Two folding blades are clamped between a pair of plates on each motor of a quadcopter. This is the lower plate, which also joins the propeller to the motor. Four per craft makes 20,000 a year.

From the rotor's axis: the motor's hub is a flat face 36 mm across with four M3 threads on a radius of 12 mm at 45°, and a round shaft head 15 mm across and 4 mm high stands up in its middle. The blades turn on M5 bolts at 41 mm either side, each through a steel bush 13 mm across that stands on this plate. At full speed each blade pulls outward with 3 kN and the pair lifts 120 N. Blades must fold back past 90°; from about 30 mm beyond the bolt, their trailing edge hangs below this plate's top face. Spray and fertiliser will reach it.

Everything this plate touches is flat, so it is a blank from 3.04 mm 6061-T6 sheet, pierced and blanked in one stroke. That keeps the bolt holes true to the centre hole, which balance depends on. Tumbling takes off the burrs and anodising protects it.

The centre hole is 15.2 mm and locates on the shaft head. Round it are four 3.3 mm holes for the hub screws, and at ±41 mm a 5.2 mm hole for each blade bolt.

In plan it is 106 mm long. The middle is 36 mm wide, like the hub, and the arms narrow to 24 mm, so that the low trailing edges have room as the blades fold back.

The weakest section is across a bolt hole: (24 − 5.2) × 3.04 = 57 mm². If this plate had to take a blade's whole 3 kN, that would be 52 MPa against a yield near 275. Beyond each bolt hole 9.4 mm of metal remains.

The model, in CadQuery:

```python
"""Hub plate."""

import cadquery as cq

SHAFT_HEAD = 15
HUB_SCREW_R = 12
BLADE_BOLT = 41
PLATE_T = 3.04


def mirrored(half):
    """An outline or pattern from its right half."""
    return [*half, *[(-x, y) for x, y in reversed(half)]]


HUB_PLATE = mirrored([(12, -18), (24, -12), (BLADE_BOLT + 12, -12), (BLADE_BOLT + 12, 12), (24, 12), (12, 18)])

plate = (
    cq.Workplane("XY")
    .polyline(HUB_PLATE)
    .close()
    .extrude(PLATE_T)
    .edges("|Z and (not (<X or >X))")
    .fillet(15)
    .edges("|Z and (<X or >X)")
    .fillet(11)
)

plate = (
    plate.faces(">Z")
    .workplane(origin=(0, 0, 0))
    .pushPoints([(-BLADE_BOLT, 0), (BLADE_BOLT, 0)])
    .hole(5.2)
    .pushPoints([(0, 0)])
    .hole(SHAFT_HEAD + 0.2)
    .polarArray(HUB_SCREW_R, 45, 360, 4)
    .hole(3.3)
)

result = plate
```
